- Connects a hanging high-vacuum pump to the plant's valve above it. The upper seal face is the datum.
- Valve side: ISO-F 160, 225 mm outside, 150 bore, eight 11 mm holes on a 200 circle. The pump's side outlet points midway between two holes.
- Seal: an O-ring, 170 inside with 5.3 cord, held by this part.
- Pump side: a spun steel neck, 164 outside and 159 bore, ends 10 below the datum and is joined vacuum-tight.
- A shipping cover is centred here by a spigot 151.5 across and 4 long.
- A water tube runs under the bolt circle, its top 39 below the datum. Nuts must still go on.
- Load: up to 22 kg hangs from the eight bolts when the pump is vented.
- Humid halls; the seal face is wiped with solvent.
- Quantity: 400 a year.

Solvent would lift paint from the seal face, and bare mild steel would rust in a humid hall, so the flange is 304 stainless. It is turned, and the tool marks in the O-ring groove must run round the ring. Marks across it would be leak paths.

The groove is 4 deep and squeezes the 5.3 cord by 1.3 / 5.3 = 25%. It is 7 wide, so the cord's 22 mm² fills 79% of its 28 mm² and has room to spread. Its inner wall is 170 across and supports the ring against the pull of the vacuum.

A recess of 153 x 4.5 takes the cover's spigot with 0.75 a side. From below, a socket 6 deep and 164.8 across takes the spun neck with 0.4 a side. Between recess and socket 5.5 mm of metal remains.

At 16 thick, the flange leaves 23 mm above the water tube. That is enough for a nut but not for a long screw from below, so a valve with tapped holes needs M10 studs.

CAD program (FreeCAD, mm):

```python
"""Inlet flange. The seal face lies on z = 0."""

import FreeCAD as App
import Part
from FreeCAD import Vector

BORE = 150
NECK_D = 164
RAW_TUBE_PLAY = 0.8
EDGE = 0.5
SOCKET_H = 6
INLET = dict(d=225, t=16, bore=BORE, pipe=NECK_D, circle=200, holes=8, hole=11, ring=170, wide=7, deep=4)
RECESS_D, RECESS_H = 153, 4.5
f = INLET

bottom = Vector(0, 0, -f["t"])

flange = Part.makeCylinder(f["d"] / 2, f["t"], bottom)
flange = flange.makeChamfer(EDGE, [e for e in flange.Edges if isinstance(e.Curve, Part.Circle)])

bore = Part.makeCylinder(f["bore"] / 2, f["t"] + 2, bottom - Vector(0, 0, 1))
recess = Part.makeCylinder(RECESS_D / 2, RECESS_H + 1, Vector(0, 0, -RECESS_H))
socket = Part.makeCylinder((f["pipe"] + RAW_TUBE_PLAY) / 2, SOCKET_H + 1, bottom - Vector(0, 0, 1))

groove_base = Vector(0, 0, -f["deep"])
groove = Part.makeCylinder(f["ring"] / 2 + f["wide"], f["deep"] + 1, groove_base).cut(
    Part.makeCylinder(f["ring"] / 2, f["deep"] + 1, groove_base)
)

hole = Part.makeCylinder(f["hole"] / 2, f["t"] + 2, Vector(f["circle"] / 2, 0, -f["t"] - 1))
holes = [
    hole.rotated(Vector(0, 0, 0), Vector(0, 0, 1), (i + 0.5) * 360 / f["holes"])
    for i in range(f["holes"])
]

for tool in [bore, recess, socket, groove] + holes:
    flange = flange.cut(tool)

result = flange.removeSplitter()
Part.show(result)
```
